To calm a meter's pointer we use air: a light vane on the spindle sweeps a closed chamber. Design the vane. The spindle's axis and the underside of the chamber's lid are the datum.

The chamber is a sector between radii 8.8 and 26, 7.5 mm deep. The vane's centre line turns 96 degrees, and each end wall stands 2.9 mm beyond it. The inner wall, from radius 7.6 to 8.8, stops 0.75 mm short of the lid so that an arm can pass over it. The hub sits on a 1.8 mm collet spigot, its front face 0.3 mm behind the datum, under the pointer's arm.

Air should leak past as little as a running gap of 0.3 mm allows. The rotor is shaken at 90 to 130 Hz, and the vane must not resonate there. It must be light, since the rotor is 1 g on jewel bearings, and non-magnetic. Yearly need: 50,000.

Aluminium 5052 foil, 0.15 mm thick, is light and non-magnetic, but limp when flat. Folds have to supply the stiffness.

The paddle runs from radius 9.1 to 25.6 and is 6.9 mm high, which leaves about 0.3 mm to lid, floor and inner wall, and slightly more at the tip. I fold it as a channel. Its two flanges stiffen it and also lengthen the narrow path that air must take round its edges, so the same gap damps more.

The arm is 2.7 mm wide and passes over the inner wall in the 0.75 mm opening with 0.3 mm above and below. Only inside that wall is there depth to spare, so there I turn down a lip about 1.2 mm deep. It ends 6.8 mm out along the arm, where its outer corner is still 0.4 mm short of the wall. I estimate that this puts the lowest mode above 140 Hz, to be confirmed on samples. A progressive die bends the foot first, then paddle and lip.

The model, in OpenSCAD:

```openscad
/*
Damping vane.

The spindle's axis is z, which points toward the lid. z = 0 is the hub's rear face, 0.45 mm behind the lid's underside.
Z_ARM and Z_FRAME are levels from the face of the meter's panel: the hub's front face, and the back of the chamber's floor, which is WALL thick.
*/

$fn = 96;

Z_ARM = -11.3;
Z_FRAME = -20;
WALL = 1.5;
FOIL = 0.15;
CHAMBER_IN = 8.8;
CHAMBER_OUT = 26;
AIR_GAP = 0.3;
STAKE_PLAY = 0.05;
SPIGOT_D = 1.8;
VANE_W = 2.7;
PADDLE_Y = -0.6;
VANE_LIP = 1.2;
VANE_LIP_L = 6.8;

// outer faces of the bent foil; its bends have an inside radius of one thickness
root = CHAMBER_IN + AIR_GAP;
tip = CHAMBER_OUT - AIR_GAP - 0.1;
lip = VANE_W + PADDLE_Y + 2 * FOIL;
paddle = PADDLE_Y - 2 * FOIL;
foot = Z_FRAME + WALL + AIR_GAP + FOIL - Z_ARM;

// extrudes a y-z profile along x
module along_x(length) {
    rotate([90, 0, 90])
        linear_extrude(length)
            children();
}

// foil wrapped round a core, whose corners are the centres of the bends
module bent_foil() {
    difference() {
        offset(r = 2 * FOIL) children();
        offset(r = FOIL) children();
    }
}

// arm and paddle balance about the centre line
module arm() {
    linear_extrude(FOIL)
        difference() {
            union() {
                circle(r = VANE_W + PADDLE_Y);
                translate([0, PADDLE_Y]) square([tip, VANE_W]);
            }
            circle(d = SPIGOT_D + STAKE_PLAY);
        }
}

// a channel, whose flanges lengthen the air's way round it
module channel() {
    translate([root, 0, 0])
        along_x(tip - root)
            intersection() {
                bent_foil()
                    translate([PADDLE_Y, foot + 2 * FOIL])
                        square([VANE_W + FOIL, -foot - 3 * FOIL]);
                // open toward +y
                translate([paddle - FOIL, foot - FOIL])
                    square([VANE_W + 3 * FOIL, 3 * FOIL - foot]);
            }
}

// a lip stiffens the arm, and ends short of the chamber's inner wall
module stiffener() {
    along_x(VANE_LIP_L)
        intersection() {
            bent_foil()
                translate([1 - FOIL, -VANE_LIP - FOIL])
                    square([lip - FOIL - 1, VANE_LIP]);
            // one bend, with its two free edges
            translate([1, -VANE_LIP])
                square([lip, VANE_LIP + 2 * FOIL]);
        }
}

union() {
    arm();
    channel();
    stiffener();
}
```
